We need 8,000 small motor shafts a year. The shaft turns with the rotor at up to 33,600 rpm, and a propeller pulls it upward with 0.65 N. Torque bypasses it.

From the motor's foot upward:
- two ball bearings with 1.5 mm bore fill 0 to 2 mm and 8.3 to 10.3 mm; their inner rings are 2.2 mm across, with shields outside that;
- the rotor's cap has a 2 mm hole from 11.7 to 14 mm, and the shaft must set its height;
- the propeller's hub has a 1.55 mm bore from 14 to 18.5 mm.

Below the foot, a 0.2 mm shim and a 0.3 mm E-clip for a 1.2 mm groove hold the rotor down, with 0.1 mm of end float. They sit in a hole in a 2 mm plate, and nothing may stand out below it.

Bearings of this size want a hard, ground journal, so I choose stainless steel 420, hardened and ground to 1.49 mm. At 8,000 a year it pays to turn the shaft from 3 mm bar on a sliding-head lathe before hardening. That cuts some 70% of the metal away, but this is only about 6 kg of steel a year, worth far less than the tools to head the flange and collar from wire.

The flange does two jobs. Its underside, 2.2 mm across, stands on the upper bearing's inner ring only, then widens to 2.7 mm clear of the shield. Its top, at 11.7 mm, is the stop for the cap. Above it a 2.02 mm collar gives 0.02 mm of interference in the cap's hole, and a taper leads it in.

The clip's groove is 0.4 mm wide, with its lower edge 0.6 mm below the foot, which leaves the 0.1 mm float. The shaft ends at −1.5 mm, half a millimetre inside the plate. At the top it enters the propeller by 3.5 mm, enough to centre it.

The part in CadQuery (millimetres):

```python
"""Motor shaft."""

import cadquery as cq

TUBE_TOP = 10.3
BEARING_BORE = 1.5
BEARING_RACE = 2.2
CAP_CEILING = 11.7
SEAT_Z = 14
SHAFT_D, SHAFT_TOP, SHAFT_END = BEARING_BORE - 0.01, 17.5, -1.5
COLLAR_D = 2.02
COLLAR_TOP = SEAT_Z - 0.2
COLLAR_LEAD = 0.3
FLANGE_D, FLANGE_CONE = 2.7, 0.3  # the cap is pressed home on the flange, which stands on the bearing's inner ring
SHIM_T = 0.2
CLIP_T = 0.3
GROOVE_D = 1.2
GROOVE_W = 0.4
END_FLOAT = 0.1  # set by the choice of shim, so that the clip never preloads the bearings; in flight it passes the propeller's pull to the lower one
CLIP_Z = -SHIM_T - END_FLOAT - CLIP_T


def lathe(profile):
    """The half section through (radius, z) points, revolved about z."""
    return cq.Workplane("XZ").polyline(profile).close().revolve(360, (0, 0), (0, 1))


SHAFT_HEAD = [(SHAFT_D / 2, TUBE_TOP), (BEARING_RACE / 2, TUBE_TOP), (FLANGE_D / 2, TUBE_TOP + FLANGE_CONE), (FLANGE_D / 2, CAP_CEILING),
              (COLLAR_D / 2, CAP_CEILING), (COLLAR_D / 2, COLLAR_TOP - COLLAR_LEAD), (SHAFT_D / 2, COLLAR_TOP)]

r, edge = SHAFT_D / 2, 0.15
result = lathe([
    (0, SHAFT_END), (r - edge, SHAFT_END), (r, SHAFT_END + edge),
    (r, CLIP_Z), (GROOVE_D / 2, CLIP_Z), (GROOVE_D / 2, CLIP_Z + GROOVE_W), (r, CLIP_Z + GROOVE_W),
    *SHAFT_HEAD, (r, SHAFT_TOP - edge), (r - edge, SHAFT_TOP), (0, SHAFT_TOP)])
```
